This removable frame lies under a robot vacuum's brush roller. It keeps cords out and follows the floor. Datum: the roller's axis at mid-length, x aft, in mm. The belly is 7.4 below the axis, and the floor 10.9 below the belly.
- Roller: 40.8 across, 160 long, with 9 mm necks. At y = ±28 its blades leave gaps 4 wide, down to radius 10.
- Trough, 172 long and 41 wide inside. Front ledge, 6 above the belly and 2 thick: slots at x -25.6 to -23, 14 wide, at y ±20 and ±60.
- Rear flange, 0.4 above the belly and 2 thick: slots at x 28 to 36, 12 wide, at y ±43.
- A soft skirt, 2.2 wide at its root, is moulded on underneath, behind and beside the roller.
- Room: x -30.5 to 38, y -104 to 108. Over the latches, the chassis deck is 12 above the belly.
- Into this room reach the trough's front rim at x -27.3 to -25.8, to 2.5 above the belly; a screw head at x 33, y 93, to 1.4 below it; the roller's bush at y 93 to 100, to 0.7 below it; the trough's soft lip at x 20.6 to 27.1, y -82 to 84, which hangs to 4.2 below it, seals on the guard and presses it down; and the hump over the roller's drive, from y -91.5 outward, to 3.2 below it.
- It floats about 3 mm, rides onto rugs and comes off by hand.
- 50,000 a year.

The guard must be light, springy at its latches and cheap, which suits one ABS moulding with a plate 1.8 mm thick.

- The window is 37 x 168 mm and bares the roller to the floor.
- Four tabs with 0.8 mm barbs hook over the front ledge, and two U-shaped latches catch over the rear flange. All catch 3.5 mm late, and that play is the float.
- The U gives each latch a long bending path in little height. It is 11 mm wide and 1.3 mm thick, and its rear leg ends in a thumb tab.
- A front ramp 160 mm wide climbs at about 30 degrees, so rug edges push the guard up. Its lip ends 1.9 mm above the belly with the guard pushed up, but 0.3 mm below it on a level floor, where the guard hangs 2.2 mm lower.
- Two bars, 2 mm wide, cross the window at y = ±28, with 1 mm on each side in the roller's gaps. They keep cords and fringes out.
- End walls slotted 11 mm wide for the roller's necks close the trough's ends and pass the floor's drag to it.
- Notches in the nose let the tool reach the barbs, so it needs no slide.
- A groove 0.6 mm deep anchors the skirt.

CAD program (CadQuery, mm):

```python
"""Roller guard. Its tabs hook over the trough's front ledge and its latches over the rear flange, with play to float.

Drawn in the robot's frame: x aft, y to the robot's left, z toward the floor, with the belly at z = 0 and the roller's axis at x = -22, z = -7.4.
"""

import math

import cadquery as cq

RIB = 1.4
DRAFT = 0.6
SHUT_OFF = 3  # lean of an edge that the mould's parting climbs
GAP = 0.3
DECK_Z = -12
ROLLER = -22, -7.4  # x, z
TROUGH_R = 20.5
TROUGH_Y = 86
TROUGH_LEDGE_Z = -6
TROUGH_FLANGE_Z = -0.4
LATCHES_Y = -43, 43
TAB_SLOTS_Y = -60, -20, 20, 60
TAB_SLOT_X = -47.6, -45
LATCH_SLOT_X = 6, 14
BANK_R = 10  # the roller's radius in the gaps of its blades
GUARD_Z = 1.4, 3.2  # pushed up against the trough
GUARD_X = -46.9, 15.5
GUARD_NOSE = -51.8, -2.2
GUARD_RAMP_W = 160
FLOAT = 3.5  # the guard sinks by this much until its hooks catch; on a level floor, by 2.2
GUARD_BARS = 28, 2, 6.2  # y, width, lowest face
BARB = 0.8
TAB_W = 12
TAB_CATCH_Z = TROUGH_LEDGE_Z - 2 - FLOAT
TAB_TIP = TAB_SLOT_X[0] + 1.3, TAB_CATCH_Z - 1.9
LATCH_CATCH_Z = TROUGH_FLANGE_Z - 2 - FLOAT
LATCH = 11, 1.3, 3.65  # width, thickness, outer radius of its bend
LATCH_BEND = sum(LATCH_SLOT_X) / 2, DECK_Z + GAP + LATCH[2]
SKIRT = 2.2, 5.5, 0.6  # soft lip: root, height, depth of its groove
SKIRT_X = -38, -0.4


def plate(x0, x1, y0, y1, z0, z1, radius=0):
    body = cq.Workplane(origin=((x0 + x1) / 2, (y0 + y1) / 2, z0)).rect(x1 - x0, y1 - y0).extrude(z1 - z0)
    return body.edges("|Z").fillet(radius) if radius else body


def drafted(width, height, places, z0, z1, draft=DRAFT, at=None):
    """Rectangles drawn from z0 to z1, narrowing on their way; they have their own size at z0, or at the height given."""
    growth = 0 if at is None else 2 * abs(at - z0) * math.tan(math.radians(draft))
    return (
        cq.Workplane(origin=(0, 0, z0))
        .pushPoints(places)
        .rect(width + growth, height + growth)
        .extrude(z1 - z0, taper=draft)
    )


def outline(points, y=TROUGH_Y):
    """A closed outline in x and z, to be drawn toward -y."""
    return cq.Workplane("XZ", origin=(0, y, 0)).polyline(points).close()


def across_guard(section, places, width, z0, z1, at=None):
    """A section in x and z, as wide as that at each place; it narrows from z0 to z1."""
    row = drafted(100, width, [(-20, y) for y in places], z0, z1, SHUT_OFF, at)
    return section.extrude(2 * TROUGH_Y).intersect(row)


def skirt_groove():
    (front, rear), root, side = SKIRT_X, SKIRT[0], TROUGH_Y + 1
    z0, z1 = GUARD_Z[1] - SKIRT[2], GUARD_Z[1]
    return (
        plate(-60, rear, -side, side, z0, z1, root + 2)
        .cut(plate(-70, rear - root, root - side, side - root, z0, z1, 2))
        .intersect(plate(front, 20, -side - 1, side + 1, z0, z1))
    )


def latch_section():
    """A U whose rear leg bears the barb and ends in a thumb tab; 5 N free it, and at 6.5 N the tab meets the plate."""
    (_, thick, radius), (x, z), face = LATCH, LATCH_BEND, GUARD_Z[1]
    bore, tip = radius - thick, LATCH_SLOT_X[1] + BARB - 0.1
    return (
        cq.Workplane("XZ", origin=(0, TROUGH_Y, 0))
        .moveTo(x - radius - 0.1, face)
        .lineTo(x - radius, z)
        .threePointArc((x, z - radius), (x + radius, z))
        # barb
        .lineTo(tip, LATCH_CATCH_Z - 0.3)
        .lineTo(tip, LATCH_CATCH_Z)
        .lineTo(x + radius, LATCH_CATCH_Z)
        .lineTo(x + radius - 0.1, face)
        # inside
        .lineTo(x + bore + 0.12, face)
        .lineTo(x + bore, z)
        .threePointArc((x, z - bore), (x - bore, z))
        .lineTo(x - bore - 0.12, face)
        .close()
    )


def under_bars():
    """The room that the guard's bars leave to the roller's core."""
    side = (ROLLER[0] + 18.5, GUARD_Z[0]), (ROLLER[0] + BANK_R, ROLLER[1] + BANK_R + 0.8)
    return [*side, *[(2 * ROLLER[0] - x, z) for x, z in side[::-1]]]


def tab_notches():
    """In the guard's nose; they leave the tabs their barbs."""
    front, rear, under = GUARD_NOSE[0] - 2, TAB_SLOT_X[0] + 0.1, GUARD_Z[0]
    section = outline([(front - 1, under), (front, TAB_CATCH_Z), (rear, TAB_CATCH_Z), (rear + 0.14, under)])
    return across_guard(section, TAB_SLOTS_Y, TAB_W, under, TAB_CATCH_Z, at=TROUGH_LEDGE_Z)


(under, face), (front, rear), (nose, _), (bar, bar_w, low) = GUARD_Z, GUARD_X, TAB_SLOT_X, GUARD_BARS
x, axis_z = ROLLER
ramp = outline([GUARD_NOSE, (GUARD_NOSE[0] + 3, GUARD_NOSE[1]), (front + 4.4, under), (front + 4.4, face), (front + 4, face), (GUARD_NOSE[0], GUARD_NOSE[1] + 0.3)])
hook = outline([(nose - BARB, 0), (nose - BARB, TAB_CATCH_Z - 0.6), (nose + 0.3, TAB_TIP[1]), TAB_TIP, (nose + 1.5, 0)])
arch = outline([(x + 19, under), (x + 19, face), (x + 14, low), (x - 15, low), (x - 21, face), (x - 21, under), *under_bars()[::-1]])

guard = plate(front + 1.8, rear, -90, 104, under, face, 2)
guard = guard.cut(outline([(front - 1, under - 1.3), (front + 4, face), (front - 1, face)], 105).extrude(196))
guard = guard.union(across_guard(ramp, [0], GUARD_RAMP_W, face, GUARD_NOSE[1]))  # rides up on rugs and sills
guard = guard.cut(plate(x - 18.5, x + 18.5, -TROUGH_Y + 2, TROUGH_Y - 2, under, face, 3))
for y in LATCHES_Y:
    guard = guard.cut(plate(LATCH_BEND[0] - LATCH[2] + LATCH[1] - 0.12, 20, y - 9, y + 9, under, face))
guard = guard.union(drafted(RIB, 156, [(front + RIB / 2, 0)], 0, TROUGH_LEDGE_Z))
# end walls close the trough, and take the floor's drag to it
wall_y = TROUGH_Y - 1.2
guard = guard.union(drafted(2 * (TROUGH_R - 0.3), 1.6, [(x, -wall_y), (x, wall_y)], under, TROUGH_LEDGE_Z - FLOAT))
guard = guard.cut(drafted(11, 2 * TROUGH_Y, [(x, 0)], TROUGH_LEDGE_Z - FLOAT, axis_z + 5.5, at=axis_z))
guard = guard.union(across_guard(hook, TAB_SLOTS_Y, TAB_W, 0, TAB_TIP[1], at=TROUGH_LEDGE_Z))
guard = guard.cut(tab_notches())
guard = guard.union(across_guard(latch_section(), LATCHES_Y, LATCH[0], face, DECK_Z, at=0))
guard = guard.union(across_guard(arch, (-bar, bar), bar_w, under, low, at=face))  # keep cords and fringes out
guard = guard.cut(skirt_groove())

result = guard
```
